The wrist body links the arm's roll reducer to its bending head and encloses the gears between them. Zero is where the roll and bend axes cross, with x forward and y left.

- Roll reducer: face at x −339, spigot 130, sixteen M8 on 182, and a 10 mm dowel on the same circle, at the left.
- Bend reducer: face at y −92, spigot 168 and 36 deep, case 216 across, twelve M8 on 197.
- Head bearing: 70 bore, at y 56 to 66. Beside it the head seal's sleeve is pressed on, at y 45.5 to 55.
- Two shaft bearings: 55 outside, y 34 to 60, held by a circlip.
- Pinion sleeve, entering from behind: 80 pilot and four M5 on 93 at x −319; 72 pilot at x −66 to −42.
- Zero-setting pins of 6 mm: from the right at x −319, and from below at y −76.
- Grease plugs M10x1, underneath at x −326 and x 0.

Either reducer gives 2.3 kN m at peak. Fully bent, the head passes 50 mm above and below the roll axis at x −153, and 45.6 mm at x −55. Inside is grease, outside grinding dust. 4,000 a year.

Two hollow shapes meet at a right angle: a neck along the roll axis and a drum of 220 mm for the bend reducer. One L-shaped core forms both rooms, so the body is sand-cast. Ductile iron holds the bearing seats and threads and stands shock.

The rear flange is 206 mm across. From it the neck tapers to stay under the swinging head. At x −55 it reaches 44 mm from the axis, which leaves 1.6 mm. Both surfaces are raw castings and their tolerances can use that up, so the neck is gauged there and ground back to 44 mm where it stands proud. The head's gear boss, which passes there, is likewise gauged from its shaft's axis and ground back to its drawn radius of 33 mm. At its thinnest it is 88 mm outside and 77 inside. That ring alone sees 2.3 kN m ÷ 27,700 mm³ = 83 MPa. A web joins neck and drum, and keeps to 38 mm above and below the axis for the same clearance.

A collar in the bore carries the front pilot. Both sleeve pilots are bored from behind, in line. On the left a spigot carries the head's bearing, with the shaft bearings inside it.

The mould parts through both axes, and the main faces carry stock for milling.

The part in build123d (millimetres):

```python
"""Wrist body."""

import math
from collections import namedtuple
from functools import cache
from build123d import *

FOREARM_REACH = 1280
ORIGIN = (0, 0, 0)
FRONT, BACK, LEFT, RIGHT, UP, DOWN = (1, 0, 0), (-1, 0, 0), (0, 1, 0), (0, -1, 0), (0, 0, 1), (0, 0, -1)
DRAFT = 1.5
STOCK, FLANGE_STOCK = 4, 6  # on cast faces that are machined; a flange across the parting carries its draft too
LEAD = 0.5
RAMP_ANGLE = 30
EDGE_BREAK = 0.4  # on the cut edges that a hand meets, where a piece is too large to tumble
SNUG = 0.02
CUTTER_RADIUS = 10
PITCH = {4: 0.7, 5: 0.8, 6: 1, 8: 1.25, 10: 1.5, 12: 1.75, 16: 2, 20: 2.5, 30: 2}
CLEARANCE = {4: 4.5, 5: 5.5, 6: 6.6, 8: 9, 10: 11, 12: 13.5, 16: 17.5}
Seat = namedtuple("Seat", "name at out d high cored island fit ramp", defaults=(0, 0, False, 0))
Flat = namedtuple("Flat", "name at out length width high clear", defaults=(False,))
Groove = namedtuple("Groove", "name at out d width bore")
Rim = namedtuple("Rim", "name at out d arc", defaults=((0, 360),))
Holes = namedtuple("Holes", "points out d depth tap thread pitch ream countersink", defaults=(0, 0, 0, False, 0))
Bearing = namedtuple("Bearing", "bore outside width")


def polar(radius, angle):
    return radius * math.cos(math.radians(angle)), radius * math.sin(math.radians(angle))


def on(origin, out):
    """The plane at origin that looks along out."""
    return Plane(origin, x_dir=LEFT if out[0] else FRONT, z_dir=out)


def at(origin, out=UP, turn=0):
    return on(origin, out).location * Rot(0, 0, turn)


def evenly(count, first=0):
    return tuple(first + 360 * k / count for k in range(count))


def ring(centre, axis, diameter, angles):
    return tuple(tuple(on(centre, axis).from_local_coords(polar(diameter / 2, a))) for a in angles)


def shifted(points, way, by):
    return tuple(tuple(Vector(p) + Vector(way) * by) for p in points)


def tapped(points, out, size, thread, pitch=0, depth=0):
    pitch = pitch or PITCH[size]
    return Holes(tuple(points), out, round(size - pitch + 0.01, 1), depth or thread + 3 * pitch, size, thread, pitch)


def plain(points, out, size, depth):
    return Holes(tuple(points), out, CLEARANCE[size], depth)


def steps(start, *lands):
    """(radius, z) along lands of (diameter, z at its end)."""
    points = []
    for diameter, end in lands:
        points += [(diameter / 2, start), (diameter / 2, end)]
        start = end
    return tuple(points)


def seat_for(spigot):
    """The bore that takes a bought unit's h7 spigot."""
    return spigot + 0.1


def reamed(points, out, size, depth):
    return Holes(tuple(points), out, size, depth, ream=True)


def zero_hole(centre, radius, out, depth=12):
    """Each axis has one in either link. They stand in line at its zero, where the two pins of the mastering gauge drop in"""
    return reamed(shifted([centre], out, radius), out, 6, depth)._replace(countersink=9)


CORNERS = evenly(4, 45)
Reducer = namedtuple("Reducer", "outside band pilot sunk output face case_circle case_angles case_screw out_circle out_angles out_screw")
BETWEEN_CRANKS = tuple(post + a for post in evenly(3, 60) for a in (-19.5, -6.5, 6.5, 19.5))
J3_GROUP = (-21, -7, 7, 21)  # angles of four screws about the middle of their group
REDUCER = {
    "J1": Reducer(520, 85, 450, 20, 426, 92, 486, evenly(24, 7.5), 12, 330, BETWEEN_CRANKS, 16),
    "J2": Reducer(410, 35, 344, 80, 320, 41, 380, evenly(24, 7.5), 12, 270, BETWEEN_CRANKS, 16),
    "J3": Reducer(340, 40, 280, 70, 256, 46, 314, evenly(16, 11.25), 12, 216, tuple(post + a for post in evenly(3, 60) for a in J3_GROUP), 16),
    "J4": Reducer(232, 70, 150, 8, 200, 73, 216, evenly(12, 15), 8, 182, evenly(16, 11.25), 8),
    "J5": Reducer(216, 36, 168, 36, 168, 42, 197, evenly(12, 15), 8, 130, evenly(8, 22.5), 10),
    "J6": Reducer(194, 34, 130, 14, 150, 41, 175, evenly(4, 30) + evenly(4, 60), 8, 104, evenly(12, 15), 8),
}
R1, R2, R3, R4, R5, R6 = REDUCER.values()
CRANK_TURN = {"J1": 0, "J2": 60, "J3": 30}  # of the first crank, on the link that holds the carrier
DOWEL_D = 10
DOWEL_HOLE = 12
OUTPUT_DOWEL = {"J1": (390, 60), "J2": (244, 60), "J3": (176, 60), "J4": (182, 0), "J5": (130, 0), "J6": (104, 180)}  # circle and angle
OUTPUT_SPIGOT = {"J4": 130, "J6": 50}
BEARING = {
    "6804": Bearing(20, 32, 7), "6805": Bearing(25, 37, 7), "6006": Bearing(30, 55, 13), "6808": Bearing(40, 52, 7),
    "6809": Bearing(45, 58, 7), "6810": Bearing(50, 65, 7), "6813": Bearing(65, 85, 10), "6814": Bearing(70, 90, 10), "6820": Bearing(100, 125, 13),
    "NA4908": Bearing(40, 62, 22),
}


def output_dowel(axis, centre, along):
    """The hole in a link for the dowel that clocks it on its reducer, whose output looks along that way."""
    circle, angle = OUTPUT_DOWEL[axis]
    return reamed(ring(centre, along, circle, [angle + CRANK_TURN.get(axis, 0)]), tuple(-v for v in along), DOWEL_D, DOWEL_HOLE)


J4_SEAT = 868
WRIST_REAR = J4_SEAT + R4.face - FOREARM_REACH
WRIST_FLANGE_D, WRIST_FLANGE = 206, 56
NECK = ((79, -277, 0), (62, -258, 40), (57, -205, 120), (47, -165, 80), (44, -85, 200), (44, -20, 0))
WRIST_DRUM, J5_SEAT, NOSE_RADIUS, NOSE_SIDE = 110, -92, 50, 66
DRUM_HOLES = ring(ORIGIN, RIGHT, 2, (120, 140))  # the ways that two equipment holes look out of the drum
NECK_BOSS = (-173, 0, 54)  # for equipment; a screw blanks its thread
SLEEVE_FACE = 319
SLEEVE_CIRCLE = 93
SLEEVE_ROOT = 80
SLEEVE_NOSE = 72
NOSE_PILOT = Seat("nose pilot", (-40, 0, 0), BACK, SLEEVE_NOSE, 34, SLEEVE_NOSE - 5)
SHANK_START = {"cross": 34, "J5": 54}  # from the origin to the shoulder of each gear shaft
COLLAR_FACE = 47
WRIST_OUTLET = (0, 0, -NOSE_RADIUS)
J4_OUTLET = (WRIST_REAR + 13, 0, -WRIST_FLANGE_D / 2)
SPIGOT_ROOT = COLLAR_FACE - 1.5


def cross_shaft_seat(x, mouth):
    """Two 6006 bearings between a shoulder and a DIN 472 circlip."""
    start = SHANK_START["cross"]
    return (Seat("cross shaft bearings", (x, start, 0), LEFT, BEARING["6006"].outside, mouth - start, fit=True),
            Seat("mitre way", (x, start - 9, 0), LEFT, 50, 9), Groove("circlip groove", (x, start + 26, 0), LEFT, 58, 2.15, 55))


WRIST_BODY_CUTS = (
    Seat("rear face", (WRIST_REAR, 0, 0), BACK, WRIST_FLANGE_D + 4, FLANGE_STOCK, 72),
    Seat("J4 pilot", (-SLEEVE_FACE, 0, 0), BACK, seat_for(OUTPUT_SPIGOT["J4"]), -WRIST_REAR - SLEEVE_FACE, 72, fit=True),
    Seat("sleeve seat", (-SLEEVE_FACE + 35, 0, 0), BACK, SLEEVE_ROOT, 35, 72, fit=True),
    Seat("J5 face", (0, J5_SEAT, 0), RIGHT, 2 * WRIST_DRUM + 4, FLANGE_STOCK, R5.pilot - 10),
    Seat("J5 pilot", (0, J5_SEAT + R5.sunk + 1, 0), RIGHT, seat_for(R5.pilot), R5.sunk + 1, R5.pilot - 20, fit=True),
    Seat("spigot end", (0, NOSE_SIDE, 0), LEFT, 90, STOCK + 1),
    Seat("head bearing", (0, SPIGOT_ROOT, 0), LEFT, 112, NOSE_SIDE - SPIGOT_ROOT, island=BEARING["6814"].bore - SNUG, fit=True),
    *cross_shaft_seat(0, NOSE_SIDE),
    Rim("rear face", (WRIST_REAR, 0, 0), BACK, WRIST_FLANGE_D),
    Rim("J5 face", (0, J5_SEAT, 0), RIGHT, 2 * WRIST_DRUM),
)
WRIST_BODY_BACK_FACES = (
    Seat("screw face", (WRIST_REAR + WRIST_FLANGE, 0, 0), FRONT, WRIST_FLANGE_D + 4, FLANGE_STOCK, island=R4.out_circle - 23),
    Rim("screw face", (WRIST_REAR + WRIST_FLANGE, 0, 0), FRONT, WRIST_FLANGE_D),
)
WRIST_BODY_HOLES = {
    "J4 output": plain(ring((WRIST_REAR + WRIST_FLANGE, 0, 0), FRONT, R4.out_circle, R4.out_angles), FRONT, R4.out_screw, WRIST_FLANGE),
    "sleeve": tapped(ring((-SLEEVE_FACE, 0, 0), BACK, SLEEVE_CIRCLE, CORNERS), BACK, 5, 11),
    "J5 case": tapped(ring((0, J5_SEAT, 0), RIGHT, R5.case_circle, R5.case_angles), RIGHT, R5.case_screw, 16),
    "outlet": tapped([WRIST_OUTLET], DOWN, 10, 14, 1),
    "neck": tapped([NECK_BOSS], UP, 6, 9.5, depth=11),
    "J4 outlet": tapped([J4_OUTLET], DOWN, 10, 11, 1, 40),
    "J4 dowel": output_dowel("J4", (WRIST_REAR, 0, 0), FRONT),
    "J4 zero": zero_hole((WRIST_REAR + 20, 0, 0), WRIST_FLANGE_D / 2, RIGHT),
    "J5 zero": zero_hole((0, J5_SEAT + 16, 0), WRIST_DRUM, DOWN),
    **{f"drum {k}": tapped(shifted([(0, J5_SEAT + 27, 0)], out, WRIST_DRUM), out, 6, 10) for k, out in enumerate(DRUM_HOLES, 1)},
}


def closed(corners):
    """The face inside corners that are one point, or the three points of an arc."""
    edges = []
    for here, after in zip(corners, (*corners[1:], corners[0])):
        if len(here) == 3:
            edges.append(Edge.make_three_point_arc(*here))
        edges.append(Edge.make_line(here[-1], after[0]))
    return Face(Wire(edges))


def outline(points):
    """The face inside points of (x, y) or (x, y, corner radius); a face is taken as it is."""
    if isinstance(points, Face):
        return points
    corners = []
    for before, here, after in zip((points[-1], *points[:-1]), points, (*points[1:], points[0])):
        corner, radius = Vector(here[:2]), here[2] if len(here) > 2 else 0
        back, ahead = (Vector(before[:2]) - corner).normalized(), (Vector(after[:2]) - corner).normalized()
        half = math.radians(back.get_angle(ahead)) / 2
        if radius:
            crown = corner + (back + ahead).normalized() * radius * (1 / math.sin(half) - 1)
            corners.append((corner + back * radius / math.tan(half), crown, corner + ahead * radius / math.tan(half)))
        else:
            corners.append((corner,))
    face = closed(corners)
    return face if face.normal_at().Z > 0 else outline(points[::-1])


def oblong(x0, x1, y0, y1, radius):
    return (x0, y0, radius), (x1, y0, radius), (x1, y1, radius), (x0, y1, radius)


def spun(points, origin=ORIGIN, axis=UP):
    """Points of (radius, z) revolved about an axis."""
    return on(origin, axis) * Solid.revolve(Plane.XZ * outline(points), 360, Axis.Z)


def rod(diameter, start, end, origin=ORIGIN, axis=UP):
    return Solid.make_cylinder(diameter / 2, end - start, on(origin, axis).offset(start))


def prism(points, start, end, plane=Plane.XY):
    return Solid.extrude(plane.offset(start) * outline(points), plane.z_dir * (end - start))


def drafted(points, plane, depth, edge, angle):
    """One side of a drawn shape; depth is negative below the plane."""
    way = plane.z_dir * math.copysign(1, depth)
    with BuildPart() as solid:
        add(Solid.extrude(plane * outline(points), plane.z_dir * depth))
        draft([f for f in solid.faces() if abs(f.normal_at().dot(way)) < 0.5], Plane(plane.origin, z_dir=way), angle)
        if edge:
            fillet(solid.faces().sort_by(Axis(plane.origin, way))[-1].edges(), min(edge, abs(depth) - 1))
    return solid.part


def drawn(points, parting, below, above, edge=0, angle=DRAFT):
    """An outline on the parting plane, drawn both ways with draft; edge rounds its far rims."""
    with BuildPart() as solid:
        add([drafted(points, parting, depth, edge, angle) for depth in (above, -below) if depth])
    return solid.part


def slab(points, plane, start, end, parting, edge=0):
    """An outline that stands across the parting plane; its two flat sides close in from there with draft."""
    foot = plane.origin - parting.z_dir * parting.to_local_coords(plane.origin).Z
    across = Plane(foot, x_dir=plane.z_dir, z_dir=plane.z_dir.cross(parting.z_dir))
    middle, reach = (start + end) / 2, (end - start) / 2 / math.tan(math.radians(DRAFT))
    with BuildPart() as solid:
        add(prism(points, start - 1, end + 1, plane))
        add(prism(((start, 0), (middle, -reach), (end, 0), (middle, reach)), -2000, 2000, across), mode=Mode.INTERSECT)
        if edge:
            sides = [f for f in solid.faces() if abs(f.normal_at().dot(plane.z_dir)) > 0.99]
            rims = [e for f in sides for e in f.edges()]
            fillet([e for e in rims if abs(parting.to_local_coords(e.center()).Z) > 0.1], edge)
    return solid.part


def flange(diameter, start, end, axis, parting):
    """A disc that stands across the parting plane, with draft on both faces."""
    return slab(Face(Wire.make_circle(diameter / 2)), on(ORIGIN, axis), start, end, parting)


def stub(diameter, height, origin, out, taper=5):
    """A tapered boss or core print whose small end lies at origin."""
    root = diameter / 2 + height * math.tan(math.radians(taper))
    return spun(((0, -height), (root, -height), (diameter / 2, 0), (0, 0)), origin, out)


def cutter(cut):
    """The room that one machined feature takes."""
    if isinstance(cut, Flat):
        return prism(oblong(-cut.length / 2, cut.length / 2, -cut.width / 2, cut.width / 2, CUTTER_RADIUS), 0, cut.high, on(cut.at, cut.out))
    if isinstance(cut, Groove):
        return rod(cut.d, 0, cut.width, cut.at, cut.out)
    if isinstance(cut, Rim):
        corner = outline([(cut.d / 2 + x * EDGE_BREAK, z * EDGE_BREAK) for x, z in ((-2, 1), (2, -3), (2, 1))])
        return at(cut.at, cut.out, cut.arc[0]) * Solid.revolve(Plane.XZ * corner, cut.arc[1] - cut.arc[0], Axis.Z)
    inner, outer, top = cut.island / 2, cut.d / 2, cut.high
    mouth = [(outer, top), (inner, top)]
    long, wide = (cut.ramp, cut.ramp * math.tan(math.radians(RAMP_ANGLE))) if cut.ramp else (LEAD, LEAD)
    if cut.fit and cut.island:
        mouth[1:] = [(inner - wide, top), (inner, top - long)]
    elif cut.fit:
        mouth[:1] = [(outer, top - long), (outer + wide, top)]
    return spun(((inner, 0), (outer, 0), *mouth), cut.at, cut.out)


def drills(holes):
    """The room that a set of holes takes; threads are plain, at their major diameter."""
    lands = [(holes.d, -holes.thread), (holes.tap, 0)] if holes.tap else [(holes.d, 0)]
    *wall, (radius, _) = steps(-holes.depth, *lands)
    mouth = [(radius, radius - holes.countersink / 2), (holes.countersink / 2, 0)] if holes.countersink else [(radius, 0)]
    return [spun(((0, -holes.depth), *wall, *mouth, (0, 0)), point, holes.out) for point in holes.points]


def machine(cuts=(), holes=None):
    """Takes the cuts and holes off the part that is being built."""
    if cuts:
        add([cutter(cut) for cut in cuts], mode=Mode.SUBTRACT)
    if holes:
        add([drill for pattern in holes.values() for drill in drills(pattern)], mode=Mode.SUBTRACT)


@cache
def wrist_body_outside():
    stock, screws = FLANGE_STOCK - 1, WRIST_REAR + WRIST_FLANGE
    face, nose = J5_SEAT - stock, NOSE_SIDE + STOCK
    web = ((-235, -10, 8), (-235, -44, 10), (-95, -88, 40), (-40, -88, 10), (-40, -44, 10), (-150, -44, 20), (-170, -10, 8))
    with BuildPart() as body:
        add(spun(((0, face - 1), (WRIST_DRUM, face - 1), (WRIST_DRUM, -46, 14), (NOSE_RADIUS, -38, 6), (NOSE_RADIUS, 49, 3), (41, 50),
                  (41, nose + 1), (0, nose + 1)), axis=LEFT))
        add(flange(300, face, nose, LEFT, Plane.XY), mode=Mode.INTERSECT)
        add(spun(((0, screws), (82, screws), *NECK, (0, NECK[-1][1])), axis=FRONT))
        add(flange(WRIST_FLANGE_D, WRIST_REAR - stock, screws + stock, FRONT, Plane.XY))
        add(drawn(web, Plane.XY, 38, 38, 6))  # low enough for the head to swing over it at the ends of J5
        add(stub(20, 14, NECK_BOSS, UP, 20))
    return body.part


@cache
def wrist_body_room():
    bore, floor, land, front = R5.pilot / 2 - 3, J5_SEAT + R5.sunk + 2, NOSE_PILOT.cored / 2, NOSE_PILOT.at[0]
    collar = ((38.5, front - NOSE_PILOT.high), (land, front - 18), (land, front - 4), (38.5, front + 2))  # for the nose pilot
    with BuildPart() as room:
        add(spun(((0, WRIST_REAR - 20), (37.5, WRIST_REAR - 20), (37.5, -292), (38.5, -286), *collar, (38.5, -30), (27, -19), (0, -19)), axis=FRONT))
        add(spun(((0, J5_SEAT - 20), (bore, J5_SEAT - 20), (bore, floor, 3), (39, floor + 2, 4), (39, 28, 6), (0, 28)), axis=LEFT))
    return room.part


with BuildPart() as body:
    add(wrist_body_outside())
    add(wrist_body_room(), mode=Mode.SUBTRACT)
    machine((*WRIST_BODY_BACK_FACES, *WRIST_BODY_CUTS, NOSE_PILOT), WRIST_BODY_HOLES)

result = body.part
```
